Sixteen of these, eight on each face, join two copper bars end to end in a plug-in contact for 2000 A, which must also carry 50 kA for 1 s. The bars are 60.3 mm wide. Measured along them from the middle of a 1.5 mm steel web, the fixed bar ends at +8.5 mm and the sliding bar comes in to −7.5 mm; both have 3 mm lead-in chamfers. The web's edge stands 2.5 mm above the bar faces, and its window gives eight fingers 53 mm of width. A leaf spring presses each end with 57 N, 16.7 mm from the middle and 12 mm above the bar; nothing else holds the spring lengthwise. Space ends 20.5 mm ahead and 21.5 mm behind. The contacts are greased. The yearly need is 192,000.

At 192,000 a year the finger has to get its whole shape in one die. It is blanked from 6.35 mm copper strip, tumbled and silvered. Eight of them fill 50.8 of the 53 mm window.

Each end touches its bar on a short land about 16 mm from the middle, beyond the chamfers. Outside the land the edge rises at 15°, so the entering bar lifts the finger instead of butting against it. Both ends are alike, so it cannot be fitted the wrong way round.

A notch in the middle of the underside straddles the steel web and keeps the finger in place lengthwise. Above it 8.5 mm of height remain: 54 mm² each, 864 mm² for sixteen, or 2.3 A/mm² at 2000 A. At 50 kA that is 58 A/mm², about 20 K in one second. Small horns at the upper ends stop the leaf spring from creeping.

CAD program (CadQuery, mm):

```python
"""Bridge finger."""

import math
import cadquery as cq

T6 = 6.35

# The right half of the outline; the third number rounds that corner.
half = ((0.7, 3.5, 0.8), (1.6, 1.5, 0.8), (12, 1.5, 2), (15, 0, 2), (17, 0, 2), (20, 0.8, 1), (20, 14.5, 1), (17.8, 14.5, 1), (17.2, 12, 0.5))

right = [(x, y) for x, y, _ in half]
left = [(-x, y) for x, y in reversed(right)]

result = cq.Workplane("XY").polyline(right + left).close().extrude(T6)

for radius in sorted({c[2] for c in half}):
    corners = [c[:2] for c in half if c[2] == radius]
    result = (
        result.edges("|Z")
        .filter(lambda e: any(math.dist(c, (abs(e.Center().x), e.Center().y)) < 1e-5 for c in corners))
        .fillet(radius)
    )
```
